An electric gripper hangs from a robot's standard flange. The adapter joins them and is also the lid of the gripper's motor room. Datum: centre, top of the gripper's body.

- Robot flange, ISO 9409-1-50-4-M6: four M6 threads 9 deep on Ø50 at 45°, recess Ø31.5 × 6, dowel hole Ø6 × 8 on the same circle at 0°. The tool brings the pin.
- From 6 mm above its face the flange widens to Ø81, and from 12 mm the arm is Ø85.
- Gripper body 94 × 60, with M4 threads 11 deep at (±42, ±25). These screws must be reached with the robot in place.
- Its motor room, 86 × 50 with 18 mm corners, is open at the top and must be tight against oil mist.
- Up to 65 Nm about the axis. 400 a year.

The order of mounting settles this part: first it goes on the robot, then the gripper comes up from below. So the four M6 heads sink 6.5 mm into the underside, inside the gripper's room, and the M4 heads sink into the top. At 49 mm from the axis their key passes the Ø85 arm.

I mill it from 16 mm 6061 plate: the body is 96 × 64 × 11, and the spigot stands 3 mm above it. Under the M6 heads 4.5 mm remain, a short grip, so they take threadlocker. Friction holds 4 × 8,000 × 0.15 × 0.025 = 120 Nm, against 65.

The 6 mm pin presses into a 5.98 hole and sets the angle. Pin and spigot would fight if both fitted closely, so the spigot is 31.42 mm with 0.08 of play.

A groove 2 wide and 1.15 deep runs round the room inside the M4 screws, and squeezes a 1.5 mm cord by 23%. The part is anodised.

The model, in FreeCAD:

```python
"""Adapter."""

import math

import FreeCAD as App
import Part
from FreeCAD import Vector

CLEAR = {2: 2.4, 2.5: 2.9, 3: 3.4, 4: 4.5, 5: 5.5, 6: 6.6, 8: 9, 10: 11}
CBORE = {3: 6, 4: 8, 5: 10, 6: 11}
LEAD = 0.4  # lead-in chamfer
DOWEL_GRIP = 0.02
SPIGOT = 3
ISO_RECESS = 31.5
ISO_CIRCLE = 25
ISO_DOWEL = 6
ADAPTER = (96, 64, 11)
BODY_CORNER = 3
BODY_SCREWS = (84, 50)
ADAPTER_SPIGOT = ISO_RECESS - 0.08  # its play takes up the error in the dowel's place
ROOM = (86, 50, 41)
ROOM_CORNER = 18
ROOM_GROOVE = (2, 1.15, 2)


def polar(radius, angle, z=0):
    a = math.radians(angle)
    return Vector(radius * math.cos(a), radius * math.sin(a), z)


def ring_of(radius, z, count, start):
    return [polar(radius, start + 360 * k / count, z) for k in range(count)]


def corners(length, width):
    return [(i * length / 2, j * width / 2) for i, j in ((1, 1), (-1, 1), (-1, -1), (1, -1))]


def rounded_block(length, width, height, radius):
    """A block centred on the z axis, standing on z = 0, with round upright edges."""
    block = Part.makeBox(length, width, height, Vector(-length / 2, -width / 2, 0))
    upright = [e for e in block.Edges if abs(e.CenterOfMass.z - height / 2) < 1e-6]
    return block.makeFillet(radius, upright)


def counterbored(point, direction, radius, bore_radius, bore_depth):
    """A screw hole's cutter, from its head's face at point into the plate."""
    hole = Part.makeCylinder(radius, ADAPTER[2] + 1, point, direction)
    return hole.fuse(Part.makeCylinder(bore_radius, bore_depth, point, direction))


def room_seal_line():
    return ROOM[0] + 2 * ROOM_GROOVE[2], ROOM[1] + 2 * ROOM_GROOVE[2], ROOM_CORNER + ROOM_GROOVE[2]


(length, width, radius), groove = room_seal_line(), ROOM_GROOVE[0]
top = ADAPTER[2] + SPIGOT
spigot = Part.makeCylinder(ADAPTER_SPIGOT / 2, top)
spigot = spigot.makeChamfer(LEAD, [e for e in spigot.Edges if abs(e.CenterOfMass.z - top) < 1e-6])

part = rounded_block(*ADAPTER, BODY_CORNER).fuse(spigot).removeSplitter()

seal = rounded_block(length + groove, width + groove, ROOM_GROOVE[1], radius + groove / 2)
seal = seal.cut(rounded_block(length - groove, width - groove, ROOM_GROOVE[1], radius - groove / 2))
part = part.cut(seal)

for point in ring_of(ISO_CIRCLE, 0, 4, 45):
    part = part.cut(counterbored(point, Vector(0, 0, 1), CLEAR[6] / 2, CBORE[6] / 2, 6.5))
for x, y in corners(*BODY_SCREWS):
    part = part.cut(counterbored(Vector(x, y, ADAPTER[2]), Vector(0, 0, -1), CLEAR[4] / 2, CBORE[4] / 2, 4.4))
part = part.cut(Part.makeCylinder((ISO_DOWEL - DOWEL_GRIP) / 2, ADAPTER[2] + 2, Vector(ISO_CIRCLE, 0, -1)))

result = part.removeSplitter()
Part.show(result)
```
